For one regular job, glass of 570 x 300 x 3 mm is printed on a vacuum table made for larger sheets. Design the removable plate that carries and locates it. The table is 800 x 900 mm; from its centre, 16 x 16 suction holes of 1.5 mm lie 40 mm apart, out to 300 mm each way. Four M5 threads in the table take the plate's screws, 296 mm to either side of its centre and 160 mm in front of and behind it. Holes that the plate leaves open along its long sides can be masked with film. Three sprung pins, 4 mm thick in sleeves 8 x 8 mm, touch the glass: two on the front long edge, 200 mm either side of the middle, and one at the middle of the left edge. Only the pins may stand above the plate. The cameras focus on glass up to 24 mm above the table. The squeegee presses with 620 N, and work may weigh 10 kg. Volume is 30 a year.

Flatness and air passage matter most here. I start from precision-milled 6061 plate, which is already flat, laser-cut the outline and drill the rest; black anodising resists wear.

The plate is 620 x 350 mm. Its length covers every suction hole out to 300 mm, so only the strips in front and behind need film. Its 112 holes sit on the table's own 40 mm grid, and all lie under the glass. They are 2 mm, so a plate that sits 0.25 mm off still leaves the table's holes open.

Thickness follows from the pins: an 8 mm sleeve seat leaves a 4 mm floor in 12 mm. The glass then ends 15 mm above the table, within focus. The seats lie 2 mm outside the glass edges, half a pin, and are reamed in a jig. Four M5 screws at the corners are sunk 6 mm, clear of the mesh.

CAD program (build123d, mm):

```python
"""Work holder."""

from dataclasses import dataclass, replace
from functools import cache
from build123d import *

CUT = Mode.SUBTRACT
UP = Rot(0, 0, 0)
CLEARANCE = {3: 3.4, 4: 4.5, 5: 5.5, 6: 6.6, 8: 9, 10: 11, 12: 13.5}
COUNTERBORE = {3: 6.5, 4: 8, 5: 10, 6: 11, 8: 15}
LEAD_IN = 0.5


@dataclass(frozen=True, eq=False)
class Screws:
    """A set of like screws. Each place is the seat of a head, with the shank along its -z; sunk is the depth of the counterbore."""

    d: int
    length: float
    places: tuple
    sunk: float = 0

    def __iter__(self):
        return iter(self.places)

    def at(self, *frames):
        return replace(self, places=tuple(frame * place for frame in frames for place in self.places))

    def within(self, frame):
        return self.at(frame.inverse())


def screws(d, length, way, points, sunk=0):
    return Screws(d, length, tuple(Pos(*point) * way for point in points), sunk)


def both(size, middle=0):
    return (middle - size, middle + size)


def row(count, pitch, middle=0):
    return [middle + pitch * (k - (count - 1) / 2) for k in range(count)]


def four(x, y, z, middle=(0, 0)):
    return [(u, v, z) for u in both(x, middle[0]) for v in both(y, middle[1])]


VACUUM_PITCH = 40
VACUUM_ROWS = 16
HOLDER_L = 620
HOLDER_W = 350
HOLDER_T = 12
GLASS_L = 570
GLASS_W = 300
HOLDER_SCREWS = screws(5, 12, UP, four(296, 160, HOLDER_T - 6), sunk=6)
REGISTER_D = 4
PIN_SLEEVE_D = 8
PIN_SLEEVE_L = 8
FULL_SHEET = 600
REGISTER_PINS, TABLE_PINS = (  # with the holder off, its three pins go into the table's own seats
    [*[(x, -(width + REGISTER_D) / 2) for x in both(200)], (-(length + REGISTER_D) / 2, 0)] for length, width in ((GLASS_L, GLASS_W), (FULL_SHEET, FULL_SHEET)))


def at_z(z):
    return Plane.XY.offset(z)


def outline(plane, corners):
    """A sketch through corners (u, v), or (u, v, radius) where one is rounded."""
    points = [corner[:2] for corner in corners]
    if sum(a[0] * b[1] - b[0] * a[1] for a, b in zip(points, points[1:] + points[:1])) < 0:
        points.reverse()
    with BuildSketch(plane) as sketch:
        Polygon(*points, align=None)
        for u, v, radius in (corner for corner in corners if len(corner) > 2):
            fillet(sketch.vertices().sort_by_distance((u, v, 0))[0], radius)
    return sketch.sketch


def rectangle(plane, u, v, radius=0):
    return outline(plane, [(a, b, radius) if radius else (a, b) for a, b in ((u[0], v[0]), (u[1], v[0]), (u[1], v[1]), (u[0], v[1]))])


def rod(d, z, *places, mode=Mode.ADD):
    with Locations(*[(place if isinstance(place, Location) else Pos(*place)) * Pos(0, 0, sum(z) / 2) for place in places or [UP]]):
        Cylinder(d / 2, z[1] - z[0], mode=mode)


def bore(d, z, *places):
    rod(d, z, *places, mode=CUT)


def seat(d, z, *places):
    """A fitted bore with a lead-in at its upper end."""
    bore(d, z, *places)
    with Locations(*[(place if isinstance(place, Location) else Pos(*place)) * Pos(0, 0, z[1]) for place in places or [UP]]):
        Cone(d / 2, d / 2 + LEAD_IN, LEAD_IN, align=(Align.CENTER, Align.CENTER, Align.MAX), mode=CUT)


def reaching(part, series):
    """The places of those screws that reach the piece."""
    box = part.part.bounding_box(optimal=False)
    ends = lambda place: zip(place.position, (place * Pos(0, 0, -series.length)).position, box.min, box.max)
    return [place for place in series if all(min(a, b) < high - 0.1 and max(a, b) > low + 0.1 for a, b, low, high in ends(place))]


def clear(part, *sets):
    """Clearance holes, counterbored where the heads are sunk."""
    for series in sets:
        if places := reaching(part, series):
            bore(CLEARANCE[series.d], (-series.length, 0), *places)
            if series.sunk:
                bore(COUNTERBORE[series.d], (0, series.sunk), *places)


VACUUM_AT = row(VACUUM_ROWS, VACUUM_PITCH)


@cache
def make_work_holder():
    with BuildPart() as part:
        extrude(rectangle(at_z(0), both(HOLDER_L / 2), both(HOLDER_W / 2), 4), HOLDER_T)
        bore(2, (0, HOLDER_T), *[(x, y) for x in VACUUM_AT[1:-1] for y in VACUUM_AT if abs(y) < GLASS_W / 2])
        seat(PIN_SLEEVE_D + 0.02, (HOLDER_T - PIN_SLEEVE_L, HOLDER_T), *REGISTER_PINS)
        clear(part, HOLDER_SCREWS)
    return part.part


result = make_work_holder()
```
